Each of a window robot's four cleaning cloths is carried by a disc like this, turned at 54 rpm with up to 0.05 N m and pressed on wet glass with up to 3.8 N. The datum is the end of its shaft. The shaft is 6 mm in diameter, has a flat 2.5 mm from its axis over the last 4.0 mm, and is tapped M3 for a countersunk screw. A self-adhesive hook facing, 75 mm across with an 18.5 mm eye, must lie 2.8 mm beyond the shaft's end, toward the glass. The housing leaves a 76 mm recess. There the disc's back must stay at least 1.0 mm beyond the shaft's end; only within 12 mm of diameter may it reach back, by up to 4 mm. Yearly need: 80,000.

The load is light and the room is flat, so I mould a plain ABS disc, 75 mm across and 1.6 mm thick. Its back lies 1.2 mm beyond the shaft's end, 0.2 mm clear of the limit.

A sheet that thin cannot drive from the shaft by itself. A 10 mm hub reaches back 3.8 mm over the shaft, with a flatted bore 0.15 mm wider than the shaft. At 0.05 N m the flat presses with about 45 N on half its width, roughly 7 N/mm², which ABS bears.

The screw must not touch the glass. Inside the facing's eye the face is sunk by 0.3 mm, and a cone takes the countersunk head below that. Between the sunk face and the shaft's end the plastic is 2.5 mm thick, of which the cone takes 1.8.

The model, in CadQuery:

```python
"""Pad disc. Z points away from the glass; the shaft's end, the brief's datum, lies at z = 4.5."""

import math
import cadquery as cq

DRAFT = 0.6
IDLER_Z = 8.5
IDLER_D = 18
GLASS_Z = IDLER_Z - IDLER_D / 2
PAD_PROUD = 0.8
PAD_D, PAD_T, HOOK_T, DISC_T, DISC_EYE_D, DISC_EYE_DEEP = 75, 1.5, 0.75, 1.6, 18.5, 0.3
PAD_Z = GLASS_Z - PAD_PROUD
DISC_Z = PAD_Z + PAD_T + 2 * HOOK_T
SHAFT_D = 6
SHAFT_FLAT = 2.5
SHAFT_Z = 4.5
DISC_HUB_Z = 8.3


def flatted(workplane, d, flat):
    """A round with one flat toward +X."""
    y = math.sqrt((d / 2) ** 2 - flat**2)
    return workplane.moveTo(flat, -y).lineTo(flat, y).threePointArc((-d / 2, 0), (flat, -y)).close()


def turned(*profile):
    """Revolves a profile of (radius, z) about Z."""
    return cq.Workplane("XZ").polyline(profile).close().revolve(360, (0, 0, 0), (0, 1, 0))


def make_pad_disc():
    r, top, eye, floor = PAD_D / 2, DISC_Z + DISC_T, DISC_EYE_D / 2, DISC_Z + DISC_EYE_DEEP
    disc = turned((1.6, floor + 1.8), (3.4, floor), (eye - 0.3, floor), (eye, DISC_Z), (r, DISC_Z), (r, top - 0.4), (r - 0.4, top), (5.2, top), (5, DISC_HUB_Z), (1.6, DISC_HUB_Z))
    socket = flatted(cq.Workplane("XY", origin=(0, 0, DISC_HUB_Z)), SHAFT_D + 0.15, SHAFT_FLAT + 0.08)
    return disc.cut(socket.extrude(SHAFT_Z - DISC_HUB_Z, taper=DRAFT))


result = make_pad_disc()
```
